Long guns stand on this panel, the inner floor of a double-walled cabinet; a rubber mat is glued on it later. Measure from the cabinet's centre line and from the front edge of the inner liner.
- The liner's side walls are 422 mm apart and its back wall is 299 mm from the front edge. The bends between them have an inside radius of 1.5 mm.
- The liner is open at the front. There the panel meets the flat steel back of the door frame, and is welded to the frame's sill.
- Below is a hollow about 38 mm high. Two anchor tubes stand in it, 20 mm outside and 15 mm inside, at 150 mm to either side and 259 mm from the front. Their tops touch the panel's underside.
- M12 anchors go in from above and are tightened against the panel.
- Eight guns of 40 N each stand on it.
- The panel is welded in all round, then dipped and powder coated.
- Needed: 2,000 a year.

Eight guns make 320 N, or 0.0025 N/mm² spread over 422 x 299 mm. Held at its edges only, a 1.5 mm panel sees about 45 MPa, which DC01 takes easily. So I use the thin sheet and leave it flat, without ribs that the mat would have to bridge.

The tightened anchors are the heavier load. The holes are therefore 15 mm, like the bore of the tubes and not like their outside. The sheet then lies on the tube's 2.5 mm wall, and the anchor clamps it there instead of pulling it down into the hollow.

The outline fills the liner. The two rear corners have a 1.5 mm radius to sit in its bends; the front ones are square. It is laser cut and needs no folding, because the welds to the liner and the sill hold the edges.

CAD program (FreeCAD, mm):

```python
"""Liner floor. x = 0 is the cabinet's centre line; y counts from the cabinet's front, 62 mm ahead of the liner's front edge."""

import FreeCAD as App
import Part
from FreeCAD import Vector

WIDTH = 500
DEPTH = 400
SKIN = 3
THIN = 1.5
JAMB_DEPTH = 62
INNER_W = 422
CAVITY = (WIDTH - INNER_W) / 2 - SKIN - THIN
INNER_BACK = DEPTH - SKIN - CAVITY - THIN
ANCHOR_D = 15
FLOOR_ANCHORS = [(x, INNER_BACK - 40) for x in (-150, 150)]

floor = Part.makeBox(
    INNER_W, INNER_BACK - JAMB_DEPTH, THIN, Vector(-INNER_W / 2, JAMB_DEPTH, 0)
)
back_corners = [
    e
    for e in floor.Edges
    if abs(e.CenterOfMass.y - INNER_BACK) < 1e-6
    and abs(e.CenterOfMass.z - THIN / 2) < 1e-6
]
floor = floor.makeFillet(THIN, back_corners)

holes = [
    Part.makeCylinder(ANCHOR_D / 2, THIN, Vector(x, y, 0)) for x, y in FLOOR_ANCHORS
]
result = floor.cut(holes)
Part.show(result)
```
